Bars and profiles are pushed over this rolling surface of a table, with up to 2,453 N at its middle. Seen from its axis and mid-length, it turns on two plastic bearing housings whose bearings are centred at ±172 mm; their 1.5 mm thick rims bear on its ends and bring the whole roller to 360 mm, and their crush ribs measure 56.16 to 56.4 mm over the crests. It turns in pockets 64 mm wide and must stand clear of a frame that rises 20 mm above the axis, among coolant and steel chips. The yearly need is 4,000.

Rims of 1.5 mm at both ends leave 357 mm for the shell. At 60 mm across it keeps 2 mm of room all round in its pocket and stands 10 mm above the frame.

I use steel precision tube with a 2 mm wall. A load of 2,453 N in the middle of 344 mm makes 211 Nm, or about 41 MPa.

The tube is ordered by its bore, 56 mm -0.25 +0.15, because that is what the housings grip. Even at 56.15 mm the ribs still touch, so the bore needs no machining. The work left is two saw cuts and brushing the ends, followed by 8 microns of zinc against coolant; paint would wear off under the bars.

CAD program (OpenSCAD, mm):

```openscad
// Roller shell.

$fn = 96;

ROLLER_D = 60;
ROLLER_L = 360;
SHELL_WALL = 2;
RIM_T = 1.5;
SHELL_L = ROLLER_L - 2 * RIM_T;
SHELL_BORE = ROLLER_D - 2 * SHELL_WALL;

linear_extrude(height = SHELL_L, center = true)
    difference() {
        circle(d = ROLLER_D);
        circle(d = SHELL_BORE);
    }
```
